A fan's sheet-steel mouth, 302.4 mm wide and 248.8 high outside, ends 12 mm behind the outer face of a cabinet's front panel. A rubber lip on that panel has to press on something flat round the mouth; this part provides it along the top edge and again along the bottom. The lip touches between 4 and 8 mm outside the mouth's edge, and the fan shifts a few millimetres on rubber mounts. The upright edges have their own strips, which end level with the mouth's top and bottom, so this part must also close the corners.

It is fixed to the outside of 0.9 mm galvanised sheet. It may stand out at most 20 mm, or the fan will not clear the frame when it is lifted out. The only load is air at up to 490 Pa. Make 6,000 a year.

An angle with one fold does the job: one leg lies on the mouth and the other faces the seal. I use 0.9 mm galvanised sheet, the same as the metal it joins, so both can be spot-welded. It is laser cut and folded, since a plain strip needs no tool of its own.

The sealing leg is 16 mm wide. The lip touches at 4 to 8 mm, so there is 8 mm of land outside it and about 2 mm of flat inside, before the bend, for the fan's movement, and the leg stays within the 20 mm allowed. The air's push on it is only 490 Pa x 0.334 x 0.016 = 2.6 N.

The other leg is 12 mm, about 10 of it flat beyond the bend, which is enough for a row of spot welds.

The length is 302.4 + 2 x 16 = 334.4 mm. The angle therefore runs past the mouth on both sides and fills the corners above and below the upright strips.

The model, in FreeCAD:

```python
"""Long mouth angle.

The sealing face lies on z = 0, and z points to the rear, away from the seal.
The face on x = 0 lies on the mouth, and -x points away from it: up at the top edge, down at the bottom.
y runs along the edge, from the middle of the mouth's width.
"""

import math

import FreeCAD as App
import Part
from FreeCAD import Vector

SHEET = 0.91
THICK = 1.52
BEND = 0.9
FOLD = BEND + SHEET
SCROLL_W = 300
LEFT_SHEET, RIGHT_SHEET = SHEET, THICK  # of the sides; the right one carries the motor
MOUTH_FLANGE, MOUTH_RIM = 16, 12  # the four angles round the mouth
LEFT_FACE, RIGHT_FACE = SCROLL_W / 2 + LEFT_SHEET, SCROLL_W / 2 + RIGHT_SHEET


def bent(flange, rim, thickness, y):
    """The section of bent sheet."""
    outer = BEND + thickness
    mid = math.sqrt(0.5)
    p1 = Vector(-flange, y, 0)
    p2 = Vector(-outer, y, 0)
    p3 = Vector(0, y, outer)
    p4 = Vector(0, y, rim)
    p5 = Vector(-thickness, y, rim)
    p6 = Vector(-thickness, y, outer)
    p7 = Vector(-outer, y, thickness)
    p8 = Vector(-flange, y, thickness)
    outer_mid = Vector(-outer + outer * mid, y, outer - outer * mid)
    inner_mid = Vector(-outer + BEND * mid, y, outer - BEND * mid)
    edges = [
        Part.LineSegment(p1, p2).toShape(),
        Part.Arc(p2, outer_mid, p3).toShape(),
        Part.LineSegment(p3, p4).toShape(),
        Part.LineSegment(p4, p5).toShape(),
        Part.LineSegment(p5, p6).toShape(),
        Part.Arc(p6, inner_mid, p7).toShape(),
        Part.LineSegment(p7, p8).toShape(),
        Part.LineSegment(p8, p1).toShape(),
    ]
    return Part.Face(Part.Wire(edges))


MOUTH_W = LEFT_FACE + RIGHT_FACE
LONG_ANGLE = MOUTH_W + 2 * MOUTH_FLANGE
length = LONG_ANGLE

angle = bent(MOUTH_FLANGE, MOUTH_RIM, SHEET, -length / 2).extrude(Vector(0, length, 0))

result = angle
Part.show(result)
```
